720 knobs a year are wanted for the doors and drawers of a traditional bookcase, twelve on each.

- The knob sits on a flat wooden face, 22 mm thick, and can be reached from behind.
- On a door its axis is 24 mm from the door's edge. On the other side a raised moulding begins 19 mm from the axis.
- A cornice overhangs the front by 80 mm. The knob must not reach beyond it, as the case is carried through doorways.
- Fingers must be able to hook behind the head.
- The hardest pull is 70 N, on a full drawer. It must not twist loose in daily use.

The nearest obstacle is 19 mm from the axis, so the foot is a rose 32 mm across, which leaves 3 mm to the moulding. Above it a cove of 3 mm radius narrows the neck to 16 mm, and a rounded bun 30 mm across gives the fingers an edge to pull on. The whole knob stands 33 mm high.

It is pine, turned on a lathe, where every curve is open to a round-nosed tool. A 2.6 mm pilot, 25 mm deep, is drilled from the foot. A 4 × 45 screw from behind passes through 22 mm of door or drawer and enters 23 mm, well past the neck at 12 mm, so the pull does not rest on the thin wood alone. Even there, 70 N over about 196 mm² is only 0.4 N/mm². Glue under the rose stops the knob from turning.

CAD program (FreeCAD, mm):

```python
"""Knob."""

import math

import FreeCAD as App
import Part
from FreeCAD import Vector

PILOT = {3: 2, 4: 2.6}
KNOB_PILOT = 25


def outward_arc(start, end, radius):
    """Minor arc in the XZ plane, going up and bulging away from the Z axis."""
    chord = end - start
    sag = radius - math.sqrt(radius**2 - (chord.Length / 2) ** 2)
    outward = Vector(chord.z, 0, -chord.x).normalize()
    middle = (start + end) * 0.5 + outward * sag
    return Part.Arc(start, middle, end).toShape()


base = Vector(0, 0, 0)
rim_bottom = Vector(16, 0, 0)
rim_top = Vector(16, 0, 4)
neck_bottom = Vector(11, 0, 9)
neck = Vector(8, 0, 12)
neck_top = Vector(11, 0, 15)
side = Vector(15, 0, 22.5)
shoulder = Vector(8.5, 0, 31.5)
top = Vector(0, 0, 33)

profile = Part.Wire([
    Part.LineSegment(base, rim_bottom).toShape(),
    Part.LineSegment(rim_bottom, rim_top).toShape(),
    outward_arc(rim_top, neck_bottom, 5),
    Part.Arc(neck_bottom, neck, neck_top).toShape(),
    outward_arc(neck_top, side, 9),
    outward_arc(side, shoulder, 9.5),
    outward_arc(shoulder, top, 25),
    Part.LineSegment(top, base).toShape(),
])

knob = Part.Face(profile).revolve(Vector(0, 0, 0), Vector(0, 0, 1), 360)
knob = knob.cut(Part.makeCylinder(PILOT[4] / 2, KNOB_PILOT))

result = knob
Part.show(result)
```
